The frame of a tracked carrier is lowered onto its wheel sets, each of which has round cross bars. This part sits on the inside of a housing wall, finds a bar's end and carries the frame on it.

- Bar: 24 mm in diameter, level, ending 0.25 mm short of the wall with a 1.5 mm chamfer.
- The wall has a 17 mm hole for an M16 bolt into the bar's end. When the frame has come to rest, the bolt must enter without prying.
- While it comes down, the frame may be 7 mm off to either side of the bar.
- The wall reaches at least 20 mm below the bar's axis. The track's edge runs 18 mm from the wall.
- Load: up to 4 kN upward from the bar. One bar end in each wheel set has no bolt and relies on this part alone.
- 240 a year, outdoors.

A notch that is open downward does both jobs, guiding and carrying. I laser-cut it from 8 mm S235 and weld it to the wall, which leaves 10 mm to the track.

The mouth is 40.8 mm wide, so it catches a bar up to 8.4 mm off centre. It narrows to 24.8 mm. The remaining 0.4 mm on each side is less than the 0.5 mm round the bolt in its hole, so the bolt goes in. The round top of the notch stops on the bar exactly at hole height.

The bar bears on 6.25 mm of the thickness: 4,000 / (24 × 6.25) = 27 MPa. Above the notch 14 mm of metal remains. The outline is 56 × 44 mm with rounded upper corners, and its foot ends at least 2 mm above the wall's lower edge.

The model, in build123d:

```python
"""Bar saddle. Its flared notch finds a cross bar as the frame is lowered, and stops with the bolt holes in line."""

from build123d import *

SADDLE_W, SADDLE_T, SADDLE_Z, SADDLE_FLARE, SADDLE_PLAY = 56, 8, (-18, 26), 8, 0.8  # about the first and the last cross bar
BAR_D = 24

r, low = (BAR_D + SADDLE_PLAY) / 2, SADDLE_Z[0]
with BuildPart() as saddle:
    with BuildSketch() as outline:
        with Locations((0, sum(SADDLE_Z) / 2)):
            Rectangle(SADDLE_W, SADDLE_Z[1] - low)
        fillet(outline.vertices().group_by(Axis.Y)[-1], 10)
        with Locations((0, -SADDLE_PLAY / 2)):
            Circle(r, mode=Mode.SUBTRACT)
        flank = [(r + SADDLE_FLARE, low), (r, low + SADDLE_FLARE), (r, -SADDLE_PLAY / 2)]
        Polygon(*flank, *[(-x, y) for x, y in flank[::-1]], align=None, mode=Mode.SUBTRACT)
    extrude(amount=SADDLE_T)

result = saddle.part
```
